- Holds the two sockets where a robot's power and signal leads plug in, and earths them to its steel top plate.
- Datum: the panel's outer face, its middle, and the plate's top; left and right as seen from inside the robot.
- Power socket: 30 right, 33 up; barrel 31.75, flange 38, M3 on a 29.4 square.
- Signal socket: 37 left, 33 up; barrel 23, flange 30, M3 on a 24 square.
- Both enter from behind with their cables attached.
- Plate threads, M5: 18 behind the face at 42 left and right; an earth screw 21 behind, 2 right.
- Cable bushes begin 27.5 behind the face.
- The hood's opening in front is 109 wide at the foot and 56 high, and must be closed.
- Plugs are pushed by hand, up to 100 N.
- 200 a year.

An angle bent once from 3 mm steel does the job: an upright for the sockets and a foot for the screws. Laser cutting makes all openings in the flat.

The upright is 110 × 60, so it overlaps the hood's opening by 0.5 mm a side at the foot and 4 mm at the top. The foot is 27 deep, which stops 0.5 short of the cable bushes.

A push of 100 N at 33 up bends the sheet by 3.3 N m at the fold: 3,300 / (110 × 3² / 6) = 20 MPa.

The socket holes are 32.5 and 23.5, so the barrels pass through from behind with 0.75 and 0.5 of play, and the flanges stay inside. The inner bend radius equals the sheet's 3 mm. Zinc plating keeps the earth contact conductive, which paint would not.

The model, in CadQuery:

```python
"""Socket panel. Its outer face is y = 0; the foot points into the robot, toward -y."""

import cadquery as cq

CLEARANCE = {3: 3.4, 4: 4.5, 5: 5.5, 6: 6.6, 8: 9, 10: 11, 12: 13, 16: 17.5}
EARTH_AT = (42, 93)
SHELL_T = 2.5
HOOD_BACK = 118
SOCKET_PANEL_X, SOCKET_PANEL_W, SOCKET_PANEL_H, SOCKET_PANEL_T, SOCKET_PANEL_FOOT = 40, 110, 60, 3, 27
SOCKET_PANEL_Y = HOOD_BACK - SHELL_T - 1.5
SOCKET_PANEL_SCREWS = [(-42, -18), (42, -18)]
POWER_RECEPTACLE = dict(at=(30, 33), flange=38, screws=29.4, barrel=31.75, body=28.6, hole=32.5)  # MIL-DTL-5015 shell size 20
SIGNAL_RECEPTACLE = dict(at=(-37, 33), flange=30, screws=24, barrel=23, body=21, hole=23.5)  # M23; its plug (28 x 60) and cable pass beside a lifting eye that stands on the top plate in front of the panel
RECEPTACLES = (POWER_RECEPTACLE, SIGNAL_RECEPTACLE)

SOCKET_PANEL_HOLES = [*SOCKET_PANEL_SCREWS, (EARTH_AT[0] - SOCKET_PANEL_X, EARTH_AT[1] - SOCKET_PANEL_Y)]


def receptacle_screws(shell):
    return [(i * shell["screws"] / 2, k * shell["screws"] / 2) for i in (1, -1) for k in (1, -1)]


RECEPTACLE_SCREWS = [(shell["at"][0] + x, shell["at"][1] + z) for shell in RECEPTACLES for x, z in receptacle_screws(shell)]
SOCKET_PANEL_OPENINGS = [(CLEARANCE[3], RECEPTACLE_SCREWS), *[(shell["hole"], [shell["at"]]) for shell in RECEPTACLES]]

t = SOCKET_PANEL_T
panel = (
    cq.Workplane("YZ")
    .polyline([(-SOCKET_PANEL_FOOT, 0), (0, 0), (0, SOCKET_PANEL_H), (-t, SOCKET_PANEL_H), (-t, t), (-SOCKET_PANEL_FOOT, t)])
    .close()
    .extrude(SOCKET_PANEL_W / 2, both=True)
    .edges(cq.selectors.NearestToPointSelector((0, -t, t)))
    .fillet(t)
    .edges(cq.selectors.NearestToPointSelector((0, 0, 0)))
    .fillet(2 * t)
)
for diameter, places in SOCKET_PANEL_OPENINGS:
    panel = panel.cut(cq.Workplane("XZ").pushPoints(places).circle(diameter / 2).extrude(t))
panel = panel.cut(cq.Workplane("XY").pushPoints(SOCKET_PANEL_HOLES).circle(CLEARANCE[5] / 2).extrude(t))

result = panel
```
